The power sockets of an outdoor generator sit in a recess behind its side panel. The recess is a sheet-steel well that is put in from outside. It needs a rim that holds it to the panel and keeps rain out.

- Sizes are from the well's centre.
- At its mouth the well is 160 mm wide and 624 mm high inside, in 1.52 mm steel. The rim is joined to it all round, watertight.
- The well's floor falls outward, so water must run out over the rim's lower edge.
- The panel is 321 mm wide. Its opening reaches 82 mm to either side, 314 mm down and 325 mm up.
- A rubber gasket 1.5 mm thick lies between rim and panel.
- M5 screws pass rim, gasket and panel at 95 mm to either side, 110 and 330 mm above and below centre.
- Plugs are pushed in and pulled out by hand, and their cables hang from the sockets.
- 400 are needed a year.

A flat frame is enough, since the well gives it depth and the panel backs it up. It is laser-cut from 1.52 mm DC01, the same thickness as the well, so both heat alike when they are welded. The two are powder coated together, which also covers the weld.

The opening is 160 x 624 mm, equal to the inside of the well. Its lower edge is flush with the sloping floor; a smaller opening would leave a dam and hold water round the sockets.

Outside, the frame measures 220 x 686 mm. It laps the panel's opening by 28 mm at the sides, 29 mm below and 18 mm above, which gives the gasket an unbroken face all round. The lap is least at the top because the panel's opening reaches higher there.

Eight 5.5 mm holes let the screws squeeze the gasket and carry the pull of plugs and cables into the panel. The outer corners are rounded to 4 mm, for hands that pass them.

The part in build123d (millimetres):

```python
"""Socket frame."""

from build123d import *

LIGHT = 1.52
CLEAR = {3: 3.4, 4: 4.5, 5: 5.5, 6: 6.6, 8: 9, 10: 11, 12: 13.5}
GASKET_T = 1.5
WELL_W = 160
WELL_H = 624
WELL_SCREWS = [(y, z) for y in (-95, 95) for z in (-330, -110, 110, 330)]
ADD, CUT = Mode.ADD, Mode.SUBTRACT
X, Y, Z = Vector(1, 0, 0), Vector(0, 1, 0), Vector(0, 0, 1)
ALONG = {"x": X, "y": Y, "z": Z}
ACROSS = {"x": Plane.YZ, "y": Plane.XZ, "z": Plane.XY}


def repeated(sketch, places):
    return Sketch([face.moved(place) for place in places for face in sketch.faces()])


def pads(w, h, r=0, at=((0, 0),)):
    with BuildSketch(mode=Mode.PRIVATE) as s:
        RectangleRounded(w, h, r) if r else Rectangle(w, h)
    return repeated(s.sketch, [Pos(*spot) for spot in at])


def discs(d, at=((0, 0),), bore=0):
    with BuildSketch(mode=Mode.PRIVATE) as s:
        Circle(d / 2)
        if bore:
            Circle(bore / 2, mode=CUT)
    return repeated(s.sketch, [Pos(*spot) for spot in at])


def slab(axis, sketch, start, end, mode=ADD):
    """Extrudes the sketch along an axis, from start to end."""
    return extrude(Pos(ALONG[axis] * min(start, end)) * (ACROSS[axis] * sketch), abs(end - start), dir=ALONG[axis], mode=mode)


def cut(axis, sketch, start, end):
    slab(axis, sketch, start, end, CUT)


def drill(axis, d, spots, start, end):
    cut(axis, discs(d, spots), start, end)


opening = pads(WELL_W, WELL_H, 1)
outside = -GASKET_T - LIGHT
inside = -GASKET_T

with BuildPart() as p:
    slab("x", pads(WELL_W + 60, WELL_H + 62, 4), outside, inside)
    cut("x", opening, outside, inside)
    drill("x", CLEAR[5], WELL_SCREWS, outside, inside)

result = p.part
```
